At the end of each arm of a small drone, a motor and a bearing tower stand up through an opening in the pod's top. This part closes the opening and shields the motor from knocks. 200,000 a year.

Datum: the rotor axis at the pod's top face, x outward along the arm, z up.
- Opening: x −26.5 to 6, up to 16.6 mm wide.
- Motor: axis at x −14.45, 15.4 mm across the arm, 12 mm along it. The circuit board on top reaches x −23, and its solder pins z 17.9. Two 1.5 mm leads climb its inboard side.
- Tower: 8.2 mm across, up to z 15.5, tied to the motor's holder by a web.
- Screw holes in the pod for 1.7 mm screws: x −24.4, y ±10.4.
- Guard feet begin 11.6 mm from the axis, at ±49° from x.
- Propeller blades sweep down to z 23.7.
- Arm: inboard of the pod its crown rises from z 0 at x −32 to z 1 at x −62.
- The motor gives off 10 W flat out and needs air.

A thin shell that takes knocks and shows on the outside suits ABS, injection moulded with 1 mm walls.

A tapered hood stands over the inboard side of the motor, leads and board. Its roof is at z 20.3: the pins have 1.4 mm beneath it and the blades pass 3.4 mm above. The taper gives the mould its draft. The roof runs on partly over the can, but the side toward the rotor is open, so the propeller's wash reaches the motor. Three slots, 1.3 mm wide, let air through the back wall.

A band 5 mm high closes the rest of the opening. Its radius is 11.4 mm, because the guard feet begin at 11.6 mm. It has a 12 mm hole round the tower, joined to the motor's opening so that the web fits, and seven small holes of 1.2 mm.

Two lugs, 2.7 mm high, take the screws beside the hood. A plinth runs round the hood's foot, and a narrow tail runs inboard along the arm. A solid plinth would make the back wall up to 1.8 mm thick, which is likely to sink where it shows, so the plinth is cored from inside to leave 1 mm.

The part in CadQuery (millimetres):

```python
"""Motor cover. x is measured from the drone's centre and z from the floor; the brief's datum is at x = ARM, z = POD_TOP."""

import math
import cadquery as cq

ARM = 165  # centre to rotor axis
WALL = 1
CLEAR = 1.9
BOSS = 3.8
POD_TOP = 101.5
RING_R, RING_TOP, RING_EYE, RING_HOLES = 11.4, 106.5, 6, (7, 8.6, 1.2, 26)
HOOD_TOP, HOOD_LIP, HOOD_FOOT = 121.8, 147.5, 152.5
HOOD_BASE = [(134, 0), (134, 5.6), (146.5, 10.2), (156, 10.2), (156, 0)]
HOOD_ROOF = [(140.6, 0), (140.6, 4.6), (147.6, 8.9), (156, 8.9), (156, 0)]
HOOD_SLOTS = ((-2.6, 0, 2.6), 1.3, 107.5, 116.5)
VISOR = [(HOOD_LIP - 1, 7.2), (151, 7.2), (153.5, 5.5)]  # the roof runs on over the motor
PLINTH, RING_BEVEL = (0.6, 105.4), 0.5  # the step round the hood's foot: width, top
COVER_SCREW, COVER_LUG = (140.6, 10.4), 104.2
COVER_TAIL = (103, 3, 102.7, 103.9)  # start, width, underside, top


def inset(points, depth):
    """An open line moved to its right by depth."""
    ways = [cq.Vector(b[1] - a[1], a[0] - b[0]).normalized() for a, b in zip(points, points[1:])]
    moves = [ways[0], *((a + b) * (1 / (1 + a.dot(b))) for a, b in zip(ways, ways[1:])), ways[-1]]
    return [(p[0] + depth * m.x, p[1] + depth * m.y) for p, m in zip(points, moves)]


def both(half, axis=0):
    """A symmetric outline from its half; axis is the coordinate that changes sign."""
    flip = lambda p: (-p[0], p[1]) if axis == 0 else (p[0], -p[1])
    half = [p for p, a, b in zip(half, [None, *half], [*half[1:], None]) if abs(p[axis]) > 1e-9 or abs(p[1 - axis] - (a or b)[1 - axis]) > 1e-9]
    return half + [flip(p) for p in half[::-1] if abs(p[axis]) > 1e-9]


def ring(points, z=0):
    return cq.Wire.makePolygon([cq.Vector(*p, z) for p in points], close=True)


def loft(wires):
    return cq.Workplane(obj=cq.Solid.makeLoft(wires, True))


def prism(points, z0, z1, plane="XY"):
    return cq.Workplane(plane).workplane(offset=z0).polyline(points).close().extrude(z1 - z0)


def block(x0, x1, y0, y1, z0, z1):
    return (
        cq.Workplane("XY")
        .box(abs(x1 - x0), abs(y1 - y0), abs(z1 - z0), centered=False)
        .translate((min(x0, x1), min(y0, y1), min(z0, z1)))
    )


def hood(depth=0):
    """The motor's hood, open toward the rotor, depth under the skin."""
    lean = lambda z: (z - POD_TOP) / (HOOD_TOP - POD_TOP)
    outline = lambda z: [(a[0] + (b[0] - a[0]) * lean(z), a[1] + (b[1] - a[1]) * lean(z)) for a, b in zip(HOOD_BASE, HOOD_ROOF)]
    shrunk = lambda z: both([*inset(outline(z)[:-1], 1.05 * depth), (HOOD_BASE[-1][0] + depth, 0)], 1)
    return loft([ring(shrunk(z), z) for z in (POD_TOP - depth, HOOD_TOP - depth)])


def hood_mouth(back=0):
    return prism([(HOOD_FOOT - back, RING_TOP), (HOOD_LIP - back - 0.3, HOOD_TOP + 1), (170, HOOD_TOP + 1), (170, RING_TOP)], -15, 15, "XZ")


def cover_ring(depth=0):
    """The keyhole-shaped band round tower and motor."""
    r, half, start = RING_R - depth, HOOD_BASE[2][1] + 0.1 - depth, HOOD_BASE[2][0] + 1.5 - 1.5 * depth

    def outline(z, g):
        x = ARM - math.sqrt((r - g) ** 2 - (half - g) ** 2)
        return (
            cq.Workplane("XY", origin=(0, 0, z))
            .moveTo(x, g - half)
            .threePointArc((ARM + r - g, 0), (x, half - g))
            .lineTo(start + g, half - g)
            .lineTo(start + g, g - half)
            .close()
            .val()
        )

    bevel, top = RING_BEVEL * (1 - depth / 2), RING_TOP - depth
    return loft([outline(POD_TOP - depth, 0), outline(top - bevel, 0.12), outline(top, 0.12 + bevel)])


start, width, low, high = COVER_TAIL
step, top = PLINTH
plinth = lambda g: both(inset(HOOD_BASE[:3], -g), 1)
screws = [(COVER_SCREW[0], side * COVER_SCREW[1]) for side in (-1, 1)]

cover = (
    hood()
    .cut(hood_mouth())
    .union(cover_ring())
    .union(loft([ring(plinth(step), POD_TOP), ring(plinth(step - 1), top)]))
    .union(prism([(start, -width / 2 + 0.4), (HOOD_BASE[0][0] + 1, -width / 2), (HOOD_BASE[0][0] + 1, width / 2), (start, width / 2 - 0.4)], low, high))
    .union(cq.Workplane("XY", origin=(0, 0, POD_TOP)).pushPoints(screws).circle(BOSS / 2 + 0.15).extrude(COVER_LUG - POD_TOP))
)
for side in (-1, 1):
    cover = cover.union(block(COVER_SCREW[0] - 1.3, COVER_SCREW[0] + 2.6, side * 7, side * COVER_SCREW[1], POD_TOP, COVER_LUG))

# The plinth is cored from inside, so that it doesn't sink; the core stops short of its ends, where the hood's own wall goes on
core = loft([ring(plinth(step - 0.8 * WALL), POD_TOP - WALL), ring(plinth(step - 1 - 0.8 * WALL), top - WALL)])
core = core.intersect(prism([(HOOD_BASE[0][0], POD_TOP - 2), (HOOD_BASE[2][0] - WALL, POD_TOP - 2), (HOOD_BASE[2][0] - WALL - 0.1, top), (HOOD_BASE[0][0], top)], -15, 15, "XZ"))
cover = cover.cut(hood(WALL)).cut(cover_ring(WALL)).cut(core)
cover = cover.union(prism(both(VISOR, 1), HOOD_TOP - WALL, HOOD_TOP))

# The top is open over motor and tower, and pierced round the tower
count, radius, diameter, pitch = RING_HOLES
eye = cq.Workplane("XY", origin=(ARM, 0, POD_TOP)).circle(RING_EYE).extrude(RING_TOP - POD_TOP + 1)
holes = (
    cq.Workplane("XY", origin=(ARM, 0, POD_TOP))
    .polarArray(radius, -pitch * (count - 1) / 2, pitch, count, fill=False)
    .circle(diameter / 2)
    .extrude(RING_TOP - POD_TOP + 1)
)
opening = prism(both([(HOOD_FOOT + 0.5, 8.6), (ARM - 6, 8.6), (ARM - 2, RING_EYE - 1)], 1), POD_TOP, RING_TOP + 1)
cover = cover.cut(eye.union(opening)).cut(holes)

cover = cover.cut(cq.Workplane("XY", origin=(0, 0, POD_TOP - 1)).pushPoints(screws).circle(CLEAR / 2).extrude(COVER_LUG - POD_TOP + 2))

places, width, low, high = HOOD_SLOTS
for y in places:
    cover = cover.cut(block(HOOD_BASE[0][0], HOOD_ROOF[0][0] + 1, y - width / 2, y + width / 2, low, high))

result = cover
```
